Needed: one piece that holds a racing quadcopter's camera and helps the craft roll back over when it lands upside down. 500 a year; our printers run rigid filament only.

Datum: centre of the four columns, z from the frame's underside, y rearward.
- Two round standoffs, 6 mm across, at (±15, -28), from z = 8.2 to 30.2. They are open from above during assembly, and nothing may keep the plates from seating on them.
- Above them lies a 2.5 mm plate with a front notch, 19.2 mm wide at y = -32.9 and reaching back to y = -28.2. Behind the notch, two windows leave a rib 6 mm wide along the centre line, from y = -23 to -3.8. Its front edge is free until it is lowered onto the standoffs.
- Camera: 14 mm wide, lens up to 12 mm, looking 55 degrees up, lens centre near y = -40 and z = 33. Its M2 side screws have 3.8 mm heads and must be reachable in place.
- The upturned craft weighs 5.4 N. A 20 N sideways knock must break neither this piece nor the plate.
- Nothing above z = 70, and nothing inside the front propeller discs, 127 mm across and centred at (±77, -65).

It is to grip the standoffs by stretching over them, and to fold in a crash, so the material is TPU. Flexible filament is not available, so it is injection moulded, parted on its centre plane, with one slide for the sleeves and one for the lens.

The sleeves slide freely at 6.4 to 6.1 mm bore; only the top 2 mm narrows to 5.8 mm and grips. They are 21.6 mm long in a 22 mm space, so the plates close on the standoffs.

The lens ring is 18.6 mm outside and 13.6 mm inside. Behind it, cheeks 14.2 mm apart hold the camera, with slots that give its screws 1 mm of adjustment. Windows through the wings and sleeves let the heads and key pass just ahead of the standoffs.

A slit takes the plate's edge. Above it the 4 mm fin rises to z = 60, with its foot lying on the plate. It should carry the craft and fold under a harder blow; the margin between the two is small and needs a test.

The model, in build123d:

```python
"""Camera mount. Lens ring, wings, two sleeves and the turtle fin in one piece; the top plate's notch slides in under the fin.

The ring's face lies on z = 0, its middle at (0, -39.8, 32.7) from the brief's datum; y runs up the fin, z back along the lens axis, and x against the brief's x.
FRAME is the brief's datum as seen from here.
"""

from math import cos, radians, sin, tan
from build123d import *

COLUMN_X, COLUMN_Y = 15, 28
KEEPER_Y = 24.3                             # centre screw at the top plate's rear end
TOP_T, ARM_T = 2.5, 5
BOTTOM_T = 3.2                              # bottom plate, under the arm on which the front standoffs stand
TOP_W, TOP_REAR_EAR_R, TOP_FRONT_EAR_R = 29.6, 5, 4.2
FLANK_R, FRONT_FLANK_R = 18, 6              # blends from the ears into the waist
BAY_Y, BAY_R = 28.2, 10                     # hollow between two ears
LAND_R, LAND_BLEND = 4.5, 3                 # land round the centre screw
HORN_X, HORN_ANGLE, HORN_R = 10.2, 33, 0.5
NOTCH_X, NOTCH_Y, NOTCH_R = 9.6, -32.9, 1.2
NOTCH_APEX_Y = -28.2                        # clears the lens
STANDOFF_L = 22
SLEEVE_BORE, SLEEVE_THROAT = 6.4, 6.1       # the sliding part narrows by its draft
SLEEVE_LEAD = 0.6                           # chamfer of the lower mouth
GRIP_D, GRIP_L = 5.8, 2                     # 15 to 35 N a pair to push on or pull off
CAMERA_TILT, LENS_Y = 55, -39.8             # the middle of the ring's face is level with the deck
RING_R, LENS_D, RING_DEPTH = 9.3, 13.6, 8.5
BROW, NECK_Y = [(RING_R, 5.3), (4.3, 7.6)], 10   # the ring's shoulders stand in the top plate's notch
FLARE_START, FLARE_ANGLE = 2, 17            # the wings grow out of the ring as a cone
WEB_T = 8.6                                 # and join the sleeves by a web
CHIN_H, CHIN_ANGLE = 5, 45                  # underside of the wings, where it meets the front of the sleeves
SLEEVE_R, SLEEVE_PLAY = 4.5, 0.4            # the play lets the plates seat on the standoffs, never on the sleeves
SLIT_PLAY, SLIT_R = 0.2, 0.5                # round the top plate's edge, and the fillet at the fin's root
CAMERA_W, CAMERA_PLAY, CHEEK_DEPTH = 14, 0.2, 21   # 14 mm nano camera
CAMERA_SCREW_D, CAMERA_SCREW_Z, CAMERA_SCREW_TRAVEL = 2.4, 11, 1   # slots for its M2 side screws, whose 3.8 heads pass ahead of the standoffs
ACCESS_W, ACCESS_R, ACCESS_START = 5.2, 2.4, 8     # windows in the sleeves, for the heads of those screws and their key
ACCESS_WALL, SILL_H = 1, 10                 # each ends at a wall this far ahead of its column, and at a level sill
FIN_T, FIN_TIP, FIN_TIP_R = 4, 48, 1.2
FIN_TIP_DEPTH, FIN_BUTT, FIN_HEEL_Y, FIN_HOLLOW_R = 1.5, 4.5, -2, 30   # trailing edge: an upright land, then a hollow
FIN_LEAD = 0.8                              # chamfer under the heel, which rides up onto the top plate
FOOT_Y, FOOT_DEPTH = 40, 22                 # the neck runs on as a flared foot, against knocks from the side
FLOOR_Z = BOTTOM_T
FRONT_PAD_Z = FLOOR_Z + ARM_T
REAR_ARM_Z = FLOOR_Z + STANDOFF_L
REAR_PAD_Z = REAR_ARM_Z + ARM_T             # also the underside of the top plate
DECK_Z = REAR_PAD_Z + TOP_T
LENS = Plane((0, LENS_Y, DECK_Z), x_dir=(-1, 0, 0), z_dir=(0, cos(radians(CAMERA_TILT)), -sin(radians(CAMERA_TILT))))
FRAME = Plane(LENS.location.inverse())
MOUTHS = Plane(FRAME.location * Location((0, -COLUMN_Y, FRONT_PAD_Z + SLEEVE_PLAY)))
CHIN = Plane(FRAME.location * Location((0, -COLUMN_Y - SLEEVE_R, FRONT_PAD_Z + CHIN_H), (-CHIN_ANGLE, 0, 0)))
SLEEVE_L = STANDOFF_L - SLEEVE_PLAY
SIDES = (-1, 1)
ON_BASE = (Align.CENTER, Align.CENTER, Align.MIN)
FRONT_COLUMNS = [(s * COLUMN_X, -COLUMN_Y) for s in SIDES]
REAR_COLUMNS = [(s * COLUMN_X, COLUMN_Y) for s in SIDES]
KEEPER = (0, KEEPER_Y)


def both_sides(half):
    """The points of a right half, followed by those of the left half on the way back."""
    return [(x, y) for x, y, *_ in half] + [(-x, y) for x, y, *_ in reversed(half) if x]


def round_corners(sketch, corners):
    """Fillets the corner nearest to each (x, y, radius), and its twin across the centre line."""
    for x, y, radius in corners:
        for side in SIDES if x else (1,):
            fillet(sketch.vertices().sort_by_distance((side * x, y, 0))[0], radius)


def plate_end(width, ear_r):
    """Half a plate: its waist, two ears, and between them the bay with the centre screw's land."""
    with BuildSketch() as end:
        Rectangle(width, BAY_Y, align=(Align.CENTER, Align.MIN))
        with Locations(*REAR_COLUMNS):
            Circle(ear_r)
        with Locations(KEEPER):
            Circle(LAND_R)
        round_corners(end, [(width / 2, COLUMN_Y - ear_r, FLANK_R), (COLUMN_X - ear_r, BAY_Y, BAY_R), (LAND_R / 2, BAY_Y, LAND_BLEND)])
    return end.sketch


def top_outline():
    """Ears and bay behind; in front two horns, with the notch for the lens ring between them."""
    slope = radians(HORN_ANGLE)
    ear = (COLUMN_X + TOP_FRONT_EAR_R * sin(slope), -COLUMN_Y - TOP_FRONT_EAR_R * cos(slope))
    horn = (HORN_X, ear[1] - (ear[0] - HORN_X) * tan(slope))
    with BuildSketch() as outline:
        with BuildLine():
            Polyline(*both_sides([(NOTCH_X, NOTCH_Y), horn, ear, (TOP_W / 2, -COLUMN_Y), (TOP_W / 2, 0)]))
            ThreePointArc((-NOTCH_X, NOTCH_Y), (0, NOTCH_APEX_Y), (NOTCH_X, NOTCH_Y))
        make_face()
        with Locations(*FRONT_COLUMNS):
            Circle(TOP_FRONT_EAR_R)
        round_corners(outline, [(TOP_W / 2, TOP_FRONT_EAR_R - COLUMN_Y, FRONT_FLANK_R), (*horn, HORN_R), (NOTCH_X, NOTCH_Y, NOTCH_R)])
        add(plate_end(TOP_W, TOP_REAR_EAR_R))
    return outline.sketch


def sleeve_bores(mouths, length):
    """The room in a pair of sleeves, from the plane of their lower mouths up: lead-in, sliding bore, ramp and gripping band."""
    bore, throat, grip = SLEEVE_BORE / 2, SLEEVE_THROAT / 2, GRIP_D / 2
    with BuildPart() as room:
        with BuildSketch(Plane.XZ):
            Polygon((0, 0), (bore + SLEEVE_LEAD, 0), (bore, SLEEVE_LEAD), (throat, length - GRIP_L - SLEEVE_LEAD),
                    (grip, length - GRIP_L), (grip, length), (0, length), align=None)
        revolve(axis=Axis.Z)
    return [mouths.location * Location((side * COLUMN_X, 0)) * room.part for side in SIDES]


def turtle_fin():
    """The blade on which the upturned craft rocks back over; its foot lies on the top plate's rib, and it folds under a blow."""
    heel, sole, toe = (LENS.to_local_coords(Vector(0, y, DECK_Z + rise)) for y, rise in ((FIN_HEEL_Y, FIN_LEAD), (FIN_HEEL_Y - FIN_LEAD, 0), (NOTCH_Y, 0)))
    butt = Vector(0, FIN_TIP, FIN_TIP_DEPTH) - FRAME.z_dir * FIN_BUTT
    shoulder = BROW[-1]
    with BuildPart() as fin:
        with BuildSketch():
            with Locations((0, shoulder[1])):
                Rectangle(FIN_T, FIN_TIP - shoulder[1], align=(Align.CENTER, Align.MIN))
        extrude(amount=FOOT_DEPTH)
        fillet(fin.edges().filter_by(Axis.Z).group_by(Axis.Y)[-1], FIN_TIP_R)
        for depth, neck_y in ((0, NECK_Y), (FOOT_DEPTH, FOOT_Y)):
            with BuildSketch(Plane.XY.offset(depth)):
                Polygon(*both_sides([shoulder, (FIN_T / 2, neck_y)]), align=None)
        loft()
        with BuildSketch(Plane.YZ):
            with BuildLine():
                Polyline((heel.Y, heel.Z), (sole.Y, sole.Z), (toe.Y, toe.Z), (toe.Y, 0), (FIN_TIP, 0), (FIN_TIP, FIN_TIP_DEPTH), (butt.Y, butt.Z))
                RadiusArc((butt.Y, butt.Z), (heel.Y, heel.Z), FIN_HOLLOW_R)
            make_face()
        extrude(amount=RING_R, both=True, mode=Mode.INTERSECT)
    return fin.part


def plate_slit():
    """The top plate's room in the camera mount."""
    with BuildPart() as slit:
        with BuildSketch(FRAME.offset(REAR_PAD_Z)):
            offset(top_outline(), SLIT_PLAY)
        extrude(amount=TOP_T)
        fillet(slit.faces().sort_by(Axis((0, 0, 0), FRAME.z_dir))[-1].edges(), SLIT_R)
    return slit.part


def screw_access():
    """The room of the camera's side screws: a slot through each cheek, and outside it a window in the wing and the sleeve."""
    wall = Plane(FRAME.location * Location((0, -COLUMN_Y - ACCESS_WALL, 0), (90, 0, 0)))
    with BuildPart() as access:
        with BuildSketch(Plane.YZ.offset(RING_R)):
            with Locations((0, ACCESS_START)):
                RectangleRounded(ACCESS_W, CHEEK_DEPTH, ACCESS_R, align=(Align.CENTER, Align.MIN))
        extrude(amount=COLUMN_X)
        split(bisect_by=wall)
        split(bisect_by=FRAME.offset(FRONT_PAD_Z + SILL_H))
        with BuildSketch(Plane.YZ.offset(RING_R)):
            with Locations((0, CAMERA_SCREW_Z)):
                SlotCenterToCenter(CAMERA_SCREW_TRAVEL, CAMERA_SCREW_D, rotation=90)
        extrude(amount=(CAMERA_W + CAMERA_PLAY) / 2 - RING_R)
        mirror(about=Plane.YZ)
    return access.part


web_back = Plane(FRAME.location * Location((0, WEB_T / 2 - COLUMN_Y, 0), (90, 0, 0)))
flare_h = CHEEK_DEPTH - FLARE_START
with BuildPart() as mount:
    # wings
    with Locations((0, 0, FLARE_START)):
        Cone(RING_R, RING_R + flare_h * tan(radians(FLARE_ANGLE)), flare_h, align=ON_BASE)
    split(bisect_by=web_back)
    split(bisect_by=FRAME.offset(REAR_PAD_Z), keep=Keep.BOTTOM)
    with BuildSketch(MOUTHS):
        Rectangle(2 * COLUMN_X, WEB_T)
    extrude(amount=SLEEVE_L)
    split(bisect_by=CHIN)
    split(bisect_by=Plane.XY.offset(CHEEK_DEPTH), keep=Keep.BOTTOM)
    # lens ring with its shoulders, and the camera's room behind it
    with Locations((0, 0, RING_DEPTH)):
        Box(CAMERA_W + CAMERA_PLAY, 2 * CHEEK_DEPTH, CHEEK_DEPTH, align=ON_BASE, mode=Mode.SUBTRACT)
    with BuildSketch():
        with BuildLine():
            Polyline(*both_sides([(RING_R, 0), *BROW, (FIN_T / 2, NECK_Y)]))
            ThreePointArc((-RING_R, 0), (0, -RING_R), (RING_R, 0))
        make_face()
    extrude(amount=RING_DEPTH)
    add(turtle_fin())
    Cylinder(LENS_D / 2, RING_DEPTH, align=ON_BASE, mode=Mode.SUBTRACT)
    # sleeves
    with BuildSketch(MOUTHS):
        with GridLocations(2 * COLUMN_X, 0, 2, 1):
            Circle(SLEEVE_R)
    extrude(amount=SLEEVE_L)
    add(sleeve_bores(MOUTHS, SLEEVE_L), mode=Mode.SUBTRACT)
    add(plate_slit(), mode=Mode.SUBTRACT)
    add(screw_access(), mode=Mode.SUBTRACT)

result = mount.part
```
